End plate of a lifting carriage that runs between two upright channels. Datum: the rollers' centre line for y, the lower rubber buffer's contact for z.

- Two guide rollers sit at z = 77 and 265. Each has a 16 mm stud and a 5 mm locating pin 14 mm above it.
- A tube beam, 60 wide and 40 high, is welded to the inner face at y = -31.5 to +28.5, z = 5 to 45. Above it stand a rib at y = -27.5, up to z = 275, and a strut at y = +17.5, z = 230.
- An upper buffer must be met at z = 294.
- Inductive switches of 12 mm diameter look at the plate at y = -43.5. They must be covered from z = 130 to 205 and free elsewhere.
- Room: a fixed plate at y = +33.5, a chain at y = -59.

A roller pushes along its stud with up to 1.9 kN and across it with 1.3 kN. 120 a year.

Rollers, buffers and switches all refer to this plate, so one laser-cut profile fixes their relation. It is 10 mm S355, 64 mm wide and 294 mm tall: its two ends are the buffer faces. A flag on one edge, 19 mm wide and 75 mm tall, covers the switches, and the plate's own edge stays 4 mm clear of their barrels.

The upper roller is 220 mm above the beam. On its own the plate would see 1.9 kN x 220 mm / 1,067 mm³, about 390 MPa, which is over the yield. The rib and the strut have to take that bending, and the plate gives them a flat face to weld to.

The 16 mm stud holes are reamed, since their position sets how the carriage runs, and chamfered 0.5 mm on both sides. The pin holes are 5.2 mm and keep each stud from turning in the plate. Outer corners are rounded to 6 mm.

CAD program (build123d, mm):

```python
"""Cheek. End plate of a carriage. It carries two rollers, meets the buffers, and its flag trips the switches.

Drawn flat: x here is the brief's y + 114.5, y here is the brief's z + 15, and the thickness is centred on z = 0.
"""

import math
from build123d import *

PLATE_T = 5
FRAME_TOP = 698
SHEET_T = 3
PLATE_4 = 4
PLATE_10 = 10
LEAD_IN = 0.5
WALL_Y = 152
COLUMN_TOP = FRAME_TOP - SHEET_T
CHANNEL_W = 65
CHANNEL_GAP = PLATE_4 + 1  # the fixed plate, 4 thick, passes between the channel and the wall behind it
GUIDE_Y = WALL_Y - CHANNEL_GAP - CHANNEL_W / 2
TOP_STOP = (48, 36, 20)
TOP_STOP_Z = COLUMN_TOP - 11
STROKE = 350
BUFFER_H = 10
TOP_BUFFER_H = 15
CHEEK_Y, CHEEK_Z, CHEEK_R = (81, 145), (PLATE_T + BUFFER_H, TOP_STOP_Z - TOP_STOP[2] / 2 - TOP_BUFFER_H - STROKE), 6
FLAG_Y, FLAG_Z = 62, (145, 220)
ROLLER_STUD = 16
ROLLER_Z = (92, 280)
CLOCK_OFF = 14
CLOCK_HOLE = 5.2
CUT = Mode.SUBTRACT


def window(x0, x1, y0, y1, r=0, mode=CUT):
    with Locations(((x0 + x1) / 2, (y0 + y1) / 2)):
        RectangleRounded(x1 - x0, y1 - y0, r, mode=mode) if r else Rectangle(x1 - x0, y1 - y0, mode=mode)


def circles(d, *points, mode=CUT):
    with Locations(*points):
        Circle(d / 2, mode=mode)


def round_corners(sketch, r, *points):
    fillet([v for v in sketch.vertices() if any(math.dist((v.X, v.Y), p) < 0.01 for p in points)], r)


def rims(part, d, *heights):
    """The circular edges of diameter d at those heights."""
    return [e for e in part.edges().filter_by(GeomType.CIRCLE) if abs(2 * e.radius - d) < 0.005 and any(abs(e.center().Z - z) < 0.005 for z in heights)]


y0, y1 = CHEEK_Y
with BuildPart() as cheek:
    with BuildSketch() as outline:
        window(y0, y1, *CHEEK_Z, CHEEK_R, Mode.ADD)
        window(FLAG_Y, y0, *FLAG_Z, mode=Mode.ADD)
        round_corners(outline, CHEEK_R, *[(y, z) for y in (FLAG_Y, y0) for z in FLAG_Z])
        circles(ROLLER_STUD, *[(GUIDE_Y, z) for z in ROLLER_Z])
        circles(CLOCK_HOLE, *[(GUIDE_Y, z + CLOCK_OFF) for z in ROLLER_Z])
    extrude(amount=PLATE_10 / 2, both=True)
    chamfer(rims(cheek, ROLLER_STUD, -PLATE_10 / 2, PLATE_10 / 2), LEAD_IN)

result = cheek.part
```
